Along the lower edge of a boiler's removable front, a foam strip must be pressed against the case. This part backs the strip. 100,000 a year, indoors, painted like the front.

Datum: the lower edge of the front's two feet, at the middle of its width.
- Foam: 369 mm long, 8 mm wide, 6 mm thick, from 6 to 14 mm above the datum. Shut, it is 4.2 mm thick between this part and a flat lip on the case.
- Front panel, inside of its bottom skin: 0.8 mm above the datum at the feet. Between them, up to 120 mm each side of the middle, it is 3.5 mm higher. A 45° slope joins the two levels.
- Side strips begin 184.5 mm from the middle.

It carries only the foam's push, but must stay straight, since any gap lets room air in.

The foam needs an unbroken flat back 369 mm long, above a floor that isn't level. I cut that back from 1 mm steel DC01 and shape its lower edge to the floor: 14 mm high over the feet, and lower in the middle. At the slopes it stands about 1 mm clear, so a small error in the drawn panel doesn't lift it. Beside the flange's ends the gap is 2.5 mm. Mastic must close these gaps, the seam along the skin and the joints with the side strips after painting, or room air passes under the strip and round its ends.

The upper edge is 14.8 mm above the datum, just over the foam.

In the middle, 116 mm to each side, a flange folds forwards, reaching 9.5 mm from the strip's foam face, and lies on the raised skin. It takes the spot welds and stiffens the strip against the foam's push. It ends before the slopes, where a straight fold couldn't follow the panel.

That leaves 68.5 mm at each end beyond the flange. Taking 0.03 MPa for closed-cell foam squeezed by 30%, the push is 0.03 × 8 = 0.24 N/mm. Left free, an end 14 mm high and 1 mm thick would bend 0.24 × 68.5⁴ / (8 × 210,000 × 1.17) = 2.7 mm under it. But the foam pushes less as the end gives way. Reckoned as a beam on springs, with 0.24 / 1.8 = 0.13 N/mm for each mm, the end would settle about 1.4 mm out. That would leave 0.4 mm of the 1.8 mm squeeze, which a small error in the panel uses up. So a TIG tack holds each end, from the lower edge to the skin, on the foam's side, where 5 mm is free below the foam. Held there, the end bends 0.24 × 68.5⁴ / (185 × 210,000 × 1.17) = 0.1 mm and twists by about as much, which leaves about 1.6 mm of the squeeze.

Blanking gives the stepped edge at no extra cost, and a single fold finishes the part. It is welded to the front and powder coated.

The model, in FreeCAD:

```python
"""Bottom rail. x = 0 and z = 0 are at the brief's datum, and z is up.

The front faces -y. y = 0 is the wall behind the boiler, 238.5 mm behind the face that backs the foam.
"""

import math

import FreeCAD as App
import Part
from FreeCAD import Vector

WIDTH = 395
SKIN = 0.8
CHASSIS = 1.0
INNER = WIDTH / 2 - SKIN
SEAL_GAP = 4.2
SEAL_W = 8
LIP_Y = -234.3
LIP_X = INNER - SEAL_GAP - SEAL_W
RAIL_Y = LIP_Y - SEAL_GAP
RAIL_H = 14
FOOT_X, FOOT_H = 120, 3.5  # the cheeks stand lower than the middle

y, z, top = RAIL_Y - CHASSIS / 2, FOOT_H + SKIN + CHASSIS / 2, SKIN + RAIL_H
bottom = z - CHASSIS / 2

# folded middle: inner bend radius CHASSIS, outer 2 * CHASSIS
x = -(FOOT_X - 4)
bend = Vector(x, RAIL_Y - 2 * CHASSIS, bottom + 2 * CHASSIS)
diagonal = Vector(0, math.sqrt(0.5), -math.sqrt(0.5))

p1 = Vector(x, RAIL_Y, top)
p2 = Vector(x, RAIL_Y, bend.z)
p3 = Vector(x, bend.y, bottom)
p4 = Vector(x, y - 9, bottom)
p5 = Vector(x, y - 9, bottom + CHASSIS)
p6 = Vector(x, bend.y, bottom + CHASSIS)
p7 = Vector(x, RAIL_Y - CHASSIS, bend.z)
p8 = Vector(x, RAIL_Y - CHASSIS, top)

profile = Part.Wire([
    Part.LineSegment(p1, p2).toShape(),
    Part.Arc(p2, bend + diagonal * (2 * CHASSIS), p3).toShape(),
    Part.LineSegment(p3, p4).toShape(),
    Part.LineSegment(p4, p5).toShape(),
    Part.LineSegment(p5, p6).toShape(),
    Part.Arc(p6, bend + diagonal * CHASSIS, p7).toShape(),
    Part.LineSegment(p7, p8).toShape(),
    Part.LineSegment(p8, p1).toShape(),
])
middle = Part.Face(profile).extrude(Vector(2 * (FOOT_X - 4), 0, 0))

# a TIG tack, not drawn, holds each cheek's outer end to the skin, on the foam's side
outline = Part.makePolygon([
    Vector(FOOT_X - 4, RAIL_Y, top),
    Vector(FOOT_X - 4, RAIL_Y, z + 2),
    Vector(FOOT_X - 1, RAIL_Y, z + 2),
    Vector(FOOT_X + FOOT_H + 2, RAIL_Y, SKIN),
    Vector(LIP_X, RAIL_Y, SKIN),
    Vector(LIP_X, RAIL_Y, top),
    Vector(FOOT_X - 4, RAIL_Y, top),
])
cheek = Part.Face(outline).extrude(Vector(0, -CHASSIS, 0))

result = middle.multiFuse([cheek, cheek.mirror(Vector(0, 0, 0), Vector(1, 0, 0))]).removeSplitter()
Part.show(result)
```
